Apples of 60 to 95 mm are held by three stiff fingers, 120° apart, and each needs a soft face: 1,500 a year. Stations are measured from the hand's collar, negative toward the fruit; radii from the hand's axis.

The finger is glass-filled polyester, 12.4 to 14 mm wide and about 1.7 mm thick. Its inner side is arched about the hand's axis, at radius 23.1 at station −131, 34.0 at −109, 40.3 at −86, 32.0 at −72.5 and 27.0 at −64. A groove runs along its middle from −127 to −62, 2 mm deep and 2.1 to 2.7 mm wide. A rib stands on its outer side, within 4.3 mm of the middle.

Each face presses with 8.7 N. When the hand shuts empty, the fingers swing 6° further in about station 5.5, radius 15.8, and the faces must not meet. Food contact, juice, daily washing.

The face must spread 8.7 N over a curved fruit that is much wider than the finger. I mould it in TPE of 50 Shore A, a food grade that bonds to polyester, straight over the finger; no glue gap is left for juice.

It is a leaf 73.5 mm long and 31.6 mm wide, with a 1.1 mm wall. About 9 mm on each side stands free and bends to the fruit. The tip is rounded to a half ellipse, which keeps neighbouring pads apart when the hand shuts empty.

The bond doesn't work alone. TPE fills the finger's groove, and a rim on each side laps about 1.5 mm over the finger's edge, outside the rib. From that rim four beads, 3 mm wide and 8.9 mm apart, run out over each wing and stiffen it crosswise. A hook closes the rim at each end. The fruit's side has a patch raised by 0.4 mm.

The model, in CadQuery:

```python
"""Pad."""

import math
import cadquery as cq

FINGER_ROWS = [  # station; radii of the underside, the top of the flange and the top of the rib's fillet
    (-138, 19.5, 21.2, 23.9), (-131, 23.1, 24.8, 27.7), (-119, 29.3, 31.0, 34.0), (-109, 34.0, 35.7, 38.6),
    (-100, 37.5, 39.2, 41.9), (-92, 39.6, 41.3, 43.9), (-86, 40.3, 42.0, 44.4), (-82, 39.4, 41.2, 43.7),
    (-78, 36.4, 38.3, 41.2), (-72.5, 32.0, 33.9, 36.8), (-64, 27.0, 28.7, 31.1), (-54, 22.9, 24.5, 26.7),
    (-43, 19.4, 21.0, 23.2), (-30.5, 15.9, 17.5, 19.5), (-18, 13.5, 14.8, 17.0), (-8, 12.0, 14.2, 16.4),
    (0, 10.4, 14.6, 16.4), (8, 9.0, 14.7, 16.4), (14, 8.5, 14.7, 16.4)]
UNDERSIDE, FLANGE, FILLET = 1, 2, 3
RIB_FOOT, RIB_ROOT, RIB_DRAFT, RIB_STEP = 4.3, 2.1, 2, 3  # half widths at the foot and the top of the fillet
TIP_X, HEAD_HALF, SHANK_HALF = -131, 6.8, 7.3
HEAD_END, SHANK_START, SHANK_END = -76, -66, -18
FINGER_BASE, FINGER_DRAFT = 5, 1  # the level at which the half widths hold
GROOVE_START, GROOVE_END, GROOVE_W, GROOVE_DEPTH = -126, -63, 2.4, 2  # cores the rib's root and keys the pad
PAD_TIP, PAD_NOSE, PAD_HALF, PAD_WAIST, PAD_END, PAD_END_HALF, PAD_CORNER = -132, 17.5, 15.8, -72, -58.5, 10.4, 4
PAD_WALL, PATCH_HEIGHT = 1.1, 0.4
BEAD_HEIGHT, BEAD_CROWN = 2.7, 7.5  # the beads' top is arched about a line this far off the axis
BEAD_X, BEAD_PITCH, BEAD_COUNT, BEAD_W, BEAD_REACH, BEAD_ROOT_R = -106, 8.9, 4, 3, 14.2, 2
BEAD_FOOT, BEAD_EDGE = 1.4, 0.5
LAP_IN, LAP_OUT = 4.7, 7.5  # the rim that laps over the finger's flange
FRONT_HOOK = [(-123, LAP_IN, 0.7), (-124.4, 6.4, 2), (-128, 9.4, 1.3), (-126, 11.8, 1.3), (-121, LAP_OUT, 2.5)]
REAR_HOOK = [(-73.8, LAP_OUT, 1.7), (-72.8, 13.6, 1.2), (-70, 13.2, 1.2), (-70.8, LAP_IN, 0.7)]
PATCH = [(-120.5, 0), (-121.5, 4), (-125, 7.4), (-126.6, 9.2), (-125.4, 10.6), (-123, 9.4), (-119, 7), (-108, 6.5), (-92, 6.5),
         (-78, 6.5), (-72, 5), (-70, 0)]  # the raised patch with two horns on the fruit's side


def column_of(column, rise=0):
    return [(row[0], row[column] + rise) for row in FINGER_ROWS]


def fine_points(column):
    curve = cq.Edge.makeSpline([cq.Vector(*point) for point in column_of(column)])
    return [curve.positionAt(k / 900).toTuple()[:2] for k in range(901)]


FINE_POINTS = {column: fine_points(column) for column in (UNDERSIDE, FLANGE, FILLET)}


def radius_at(column, x):
    """The radius of one of the finger's surfaces at station x."""
    points = FINE_POINTS[column]
    a, b = next((a, b) for a, b in zip(points, points[1:]) if b[0] >= x)
    return a[1] + (b[1] - a[1]) * (x - a[0]) / (b[0] - a[0])


def spun(points, lift=0):
    """All that lies inside a smooth profile, turned about a line that is `lift` above the axis."""
    return (
        cq.Workplane(cq.Plane((0, 0, lift), (1, 0, 0), (0, 1, 0)))
        .spline([(x, r - lift) for x, r in points])
        .lineTo(points[-1][0], 0)
        .lineTo(points[0][0], 0)
        .close()
        .revolve(360, (0, 0, 0), (1, 0, 0))
    )


def sunk(depth):
    """The underside's profile along the pad, moved toward the fruit."""
    points, out = FINE_POINTS[UNDERSIDE], []
    for k in range(1, 560, 14):
        way = (cq.Vector(*points[k + 1]) - cq.Vector(*points[k - 1])).normalized()
        out.append((points[k][0] + depth * way.y, points[k][1] - depth * way.x))
    return out


def rib_section(x):
    foot, root, high = math.sqrt(radius_at(FLANGE, x) ** 2 - RIB_FOOT ** 2), radius_at(FILLET, x), 11
    run, rise = RIB_FOOT - RIB_ROOT, root - foot
    toe, top = (RIB_FOOT + 0.2 * run, foot - 0.2 * rise), RIB_ROOT - high * math.tan(math.radians(RIB_DRAFT))
    waist = (RIB_FOOT - 0.5 * run, foot + 0.44 * rise)
    return (
        cq.Workplane("YZ", origin=(x, 0, 0))
        .moveTo(toe[0], foot - 4)
        .lineTo(*toe)
        .threePointArc(waist, (RIB_ROOT, root))
        .lineTo(top, root + high)
        .lineTo(-top, root + high)
        .lineTo(-RIB_ROOT, root)
        .threePointArc((-waist[0], waist[1]), (-toe[0], toe[1]))
        .lineTo(-toe[0], foot - 4)
        .close()
        .val()
    )


def finger_back():
    """The finger's flange and the foot of its rib, running on below the underside."""
    rib = cq.Workplane(obj=cq.Solid.makeLoft([rib_section(x) for x in range(-135, 4, RIB_STEP)]))
    side = [(TIP_X + HEAD_HALF, HEAD_HALF), (HEAD_END, HEAD_HALF), (SHANK_START, SHANK_HALF), (SHANK_END, SHANK_HALF)]
    outline = (
        cq.Workplane("XY", origin=(0, 0, FINGER_BASE))
        .polyline([(x, -y) for x, y in side] + side[::-1])
        .threePointArc((TIP_X, 0), (side[0][0], -HEAD_HALF))
        .close()
        .extrude(50, taper=FINGER_DRAFT)
    )
    return spun(column_of(FLANGE)).union(rib).intersect(outline)


def finger_hollow():
    """All that lies under the finger: arched along it, grooved under the rib."""
    arch, floor = spun(column_of(UNDERSIDE)), spun(column_of(UNDERSIDE, GROOVE_DEPTH))
    width = GROOVE_W + 0.5
    groove = (
        cq.Workplane("XY", origin=((GROOVE_START + GROOVE_END) / 2, 0, 20))
        .slot2D(GROOVE_END - GROOVE_START + width, width)
        .extrude(25, taper=FINGER_DRAFT)
        .intersect(floor)
    )
    return arch.union(groove)


def bead_outline():
    """Rim, hooks and beads of one wing, seen from outside: the edges in order, counterclockwise."""
    corners = list(FRONT_HOOK)
    for k in range(BEAD_COUNT):
        x, tip = BEAD_X + k * BEAD_PITCH, BEAD_W / 2 - 0.1
        corners += [(x - BEAD_W / 2, LAP_OUT, BEAD_ROOT_R), (x - BEAD_W / 2, BEAD_REACH, tip), (x + BEAD_W / 2, BEAD_REACH, tip),
                    (x + BEAD_W / 2, LAP_OUT, BEAD_ROOT_R)]
    corners += REAR_HOOK
    corners.reverse()
    arcs = []
    for before, (x, y, r), after in zip(corners[-1:] + corners[:-1], corners, corners[1:] + corners[:1]):
        corner = cq.Vector(x, y)
        back = (cq.Vector(*before[:2]) - corner).normalized()
        ahead = (cq.Vector(*after[:2]) - corner).normalized()
        reach = r / math.tan(back.getAngle(ahead) / 2)
        arcs.append(cq.Edge.makeTangentArc(corner + back * reach, back * -1, corner + ahead * reach))
    edges = []
    for arc, after in zip(arcs, arcs[1:] + arcs[:1]):
        edges += [arc, cq.Edge.makeLine(arc.endPoint(), after.startPoint())]
    return edges


def pad_beads():
    """Both wings' beads, with a sloping foot and an eased edge, running on below the wing."""
    runs = []
    for edge in bead_outline():
        n = 4 + int(edge.Length() / 2)
        runs.append([(edge.positionAt(k / n), edge.tangentAt(k / n)) for k in range(n + 1)])

    def ring(out, share, extra=0, level=None):
        """The outline moved outward, at a share of the beads' height."""
        def raised(spot, way):
            x, y = spot.x + out * way.y, spot.y - out * way.x
            r = radius_at(UNDERSIDE, x)
            wing, top = math.sqrt(r * r - y * y), BEAD_CROWN + math.sqrt((r + BEAD_HEIGHT - BEAD_CROWN) ** 2 - y * y)
            return cq.Vector(x, y, level or wing + share * (top - wing) + extra)
        return cq.Wire.assembleEdges(
            [cq.Edge.makeSpline([raised(*place) for place in run[:-1] + after[:1]], parameters=list(range(len(run))))
             for run, after in zip(runs, runs[1:] + runs[:1])])

    rings = [ring(BEAD_FOOT, 0, level=12), ring(BEAD_FOOT, 0, -0.15), ring(0.1, 0.5), ring(0, 1, -0.35), ring(-BEAD_EDGE, 1, 0.12),
             ring(-BEAD_EDGE, 1, level=50)]
    crown = spun(column_of(UNDERSIDE, BEAD_HEIGHT), BEAD_CROWN)
    beads = cq.Workplane(obj=cq.Solid.makeLoft(rings, True)).intersect(crown)
    return beads.union(beads.mirror("XZ"))


def pad_leaf():
    """The pad as its face is shaped, running on outward."""
    face, patch_top = spun(sunk(PAD_WALL)), spun(sunk(PAD_WALL + PATCH_HEIGHT))
    patch = (
        cq.Workplane("XY", origin=(0, 0, 10))
        .spline(PATCH + [(x, -y) for x, y in PATCH[-2:0:-1]], periodic=True, makeWire=True)
        .extrude(40)
    )
    hollow = face.cut(patch).union(patch_top)
    side = [(PAD_TIP + PAD_NOSE, PAD_HALF), (PAD_WAIST, PAD_HALF), (PAD_END, PAD_END_HALF)]
    return (
        cq.Workplane("XY", origin=(0, 0, 13))
        .polyline([(x, -y) for x, y in side] + side[::-1])
        .ellipseArc(PAD_NOSE, PAD_HALF, 90, 270)
        .close()
        .extrude(40)
        .edges("|Z").edges(">>X[1]").fillet(3 * PAD_CORNER)
        .edges("|Z").edges(">X").fillet(PAD_CORNER)
        .cut(hollow)
    )


def make_pad():
    wings, beads, finger, leaf = finger_hollow(), pad_beads(), finger_back(), pad_leaf()
    return beads.cut(finger).union(wings).intersect(leaf)


result = make_pad()
```
